This is the square flange that holds a linear bushing to a machine's plate. Take the back face as z = 0 and the mounting face as z = 8, both about the bushing's axis.

A steel sleeve passes through, flush with the back. Its seat is 32.25 h7 from z = 0 to 7.5. Beyond that it is 32 mm, and it is hardened and then ground right up to the flange once the two are joined for good. The outline is standard: 42 mm square, corners inside a 54 mm circle. Four M5 socket screws go in from the back on a 43 mm circle, on the diagonals, and their heads must not stand out. The sleeve alone centres the bushing in the plate.

The mounting face must end up square to the sleeve within 0.02 mm. Besides the screws' clamp it carries about 5 N of drag. We need 50,000 a year.

A forged blank in S235 comes close to shape and is then machined all over. Mild steel, masked from the carbon, stays soft when the sleeve is hardened with the flange already on it.

The bore is 32.2 mm, a light press on the 32.25 mm seat, which holds the flange true while it is copper brazed. A 0.5 mm chamfer at the bore's front edge leads the sleeve in and holds the ring of filler. Around it, a recess 36 mm across and 0.5 mm deep gives the grinding wheel somewhere to run out. The mounting face is ground about the sleeve's axis after brazing, so the furnace can't spoil its squareness.

The screws only clamp, so their holes are a generous 6.2 mm. Counterbores of 9 by 5.1 mm hide the 5 mm heads and leave 2.9 mm of steel under them, or 2.4 mm where they reach over the recess. The walls are thin there: 0.9 mm to the bore and 1 mm to the clipped corner.

The part in CadQuery (millimetres):

```python
"""Flange. The back lies on z = 0, the mounting face on top."""

import cadquery as cq

FLANGE_SIDE = 42
FLANGE_D = 54
FLANGE_T = 8
BOLTS, FIRST_BOLT, BOLT_CIRCLE = 4, 45, 43
BOLT_HOLE_D = 6.2  # a wide clearance: the sleeve centres the bushing, the screws only clamp it
COUNTERBORE_D, COUNTERBORE_DEPTH = 9, 5.1
FLANGE_EDGE = 0.2
HOLE_EDGE = 0.1
RECESS_D, RECESS_DEPTH = 36, 0.5  # the grinding wheel runs out here
FLANGE_BORE = 32.2
FILLER_CHAMFER = 0.5  # leads the sleeve in, and holds the ring of braze filler

flange = (
    cq.Workplane("XY")
    .rect(FLANGE_SIDE, FLANGE_SIDE)
    .extrude(FLANGE_T)
    .intersect(cq.Workplane("XY").circle(FLANGE_D / 2).extrude(FLANGE_T))
    .faces("|Z")
    .edges()
    .chamfer(FLANGE_EDGE)
)

flange = (
    flange.faces(">Z")
    .workplane(origin=(0, 0, 0))
    .circle(RECESS_D / 2)
    .cutBlind(-RECESS_DEPTH)
    .faces(">Z")
    .edges(cq.selectors.RadiusNthSelector(0))
    .chamfer(HOLE_EDGE)
)

flange = (
    flange.faces(">Z")
    .workplane(origin=(0, 0, 0))
    .polarArray(BOLT_CIRCLE / 2, FIRST_BOLT, 360, BOLTS)
    .cskHole(BOLT_HOLE_D, BOLT_HOLE_D + 2 * HOLE_EDGE, 90)
    .faces(">Z")
    .workplane(offset=-RECESS_DEPTH, origin=(0, 0, 0))
    .cskHole(FLANGE_BORE, FLANGE_BORE + 2 * FILLER_CHAMFER, 90)
    .faces("<Z")
    .workplane(origin=(0, 0, 0))
    .polarArray(BOLT_CIRCLE / 2, FIRST_BOLT, 360, BOLTS)
    .circle(COUNTERBORE_D / 2)
    .cutBlind(-COUNTERBORE_DEPTH)
)

result = flange
```
